Design the driven gear of a robot's base axis. A hardened 25-tooth pinion, module 2, 20° pressure angle, runs 92 mm from the gear's axis and must turn it 2.68 times slower. The gear sits on the end of a reducer's hollow input shaft, 90 mm outside and 64 mm inside, with six M5 threads 12 mm deep on a 78 mm circle. From that shaft's end face, the pinion's teeth reach from 5 mm below to 11 mm above. A fixed 60 mm pipe passes through the middle. The room around is 146 mm across and ends 14 mm above the face, but 22 mm above it over the shaft itself. Peak torque is 44 N m, speed up to 1650 rpm, in oil, reversing all day. Yearly need: 1,500.

The ratio and centre distance fix 67 teeth: (25 + 67) × 2 / 2 = 92 mm. The teeth are 14 mm wide, so the pinion overhangs them by 1 mm at each end and small errors in height don't shorten the contact.

At 44 N m the tooth force is 44 / 0.067 = 660 N. Root bending is about 660 / (14 × 2 × 0.42) = 56 MPa, which is low. Wear under constant reversing decides the material, so I use 16MnCr5, hobbed and then case-hardened. Each tooth is thinned by 0.08 mm for running play.

A recess 90 mm across and 4 mm deep fits over the shaft's end and centres the gear. It is ground last, because hardening moves it. That leaves a 10 mm web for six 5.5 mm holes. Each M5 screw carries only 44 / 0.039 / 6 = 190 N, which friction between the clamped faces of gear and shaft holds. The 64 mm bore continues the shaft's and clears the pipe by 2 mm.

The part in FreeCAD (millimetres):

```python
"""The driven gear. z = 0 is its lower face, 4 mm below the end face of the reducer's shaft."""

import math
import FreeCAD as App
import Part
from FreeCAD import Vector

LEAD_IN = 0.6
CLEAR = {3: 3.4, 4: 4.5, 5: 5.5, 6: 6.6, 8: 9, 16: 18}
A1_HUB = 90
NECK_BORE = 64
GEAR_MODULE = 2
WHEEL_TEETH = 67
BACKLASH = 0.08
WHEEL_WIDE = 14
WHEEL_RECESS = 4
WHEEL_PCD = 78
WHEEL_SCREWS = 6
AXIS = Vector(0, 0, 1)


def polar(r, angle, z=0):
    return Vector(r * math.cos(math.radians(angle)), r * math.sin(math.radians(angle)), z)


def ring(count, pcd, z=0):
    return [polar(pcd / 2, 360 * k / count, z) for k in range(count)]


def turned(profile):
    """A profile of (r, z) revolved about z, with its seam on -x, between two teeth."""
    points = [Vector(-r, 0, z) for r, z in profile]
    return Part.Face(Part.makePolygon(points + points[:1])).revolve(Vector(), AXIS, 360)


def toothed(module, teeth, backlash=BACKLASH):
    """The outline of a 20 degree involute wheel, with a tooth on +x."""
    pitch_r, angle = module * teeth / 2, math.radians(20)
    base, root, tip = pitch_r * math.cos(angle), pitch_r - 1.25 * module, pitch_r + module

    def half(r):
        roll = math.acos(min(base / r, 1))
        return math.degrees((math.pi * module / 2 - backlash) / (2 * pitch_r) + math.tan(angle) - angle - math.tan(roll) + roll)

    radii = [root + (tip - root) * k / 5 for k in range(6)]
    step = 360 / teeth
    rising, falling = Part.BSplineCurve(), Part.BSplineCurve()
    rising.interpolate([polar(r, -half(r)) for r in radii])
    falling.interpolate([polar(r, half(r)) for r in radii[::-1]])
    tooth = [
        rising.toShape(),
        Part.Arc(polar(tip, -half(tip)), polar(tip, 0), polar(tip, half(tip))).toShape(),
        falling.toShape(),
        Part.Arc(polar(root, half(root)), polar(root, step / 2), polar(root, step - half(root))).toShape(),
    ]
    return Part.Face(Part.Wire([edge.rotated(Vector(), AXIS, k * step) for k in range(teeth) for edge in tooth]))


def gear_rim(module, teeth, z0, z1):
    """The lead-ins of the tooth tips, run on outwards until they meet beyond the teeth."""
    r = module * (teeth + 2) / 2 - LEAD_IN
    return [(r, z0), (r + (z1 - z0) / 2, (z0 + z1) / 2), (r, z1)]


WHEEL_PROFILE = [(A1_HUB / 2 + LEAD_IN, 0), *gear_rim(GEAR_MODULE, WHEEL_TEETH, 0, WHEEL_WIDE), (NECK_BORE / 2, WHEEL_WIDE), (NECK_BORE / 2, WHEEL_RECESS),
                 (A1_HUB / 2, WHEEL_RECESS), (A1_HUB / 2, LEAD_IN)]

teeth = toothed(GEAR_MODULE, WHEEL_TEETH).translated(Vector(0, 0, -1)).extrude(Vector(0, 0, WHEEL_WIDE + 2))
gear = turned(WHEEL_PROFILE).common(teeth)

# screw holes
for at in ring(WHEEL_SCREWS, WHEEL_PCD, WHEEL_RECESS - 1):
    gear = gear.cut(Part.makeCylinder(CLEAR[5] / 2, WHEEL_WIDE - WHEEL_RECESS + 2, at))

result = gear
Part.show(result)
```
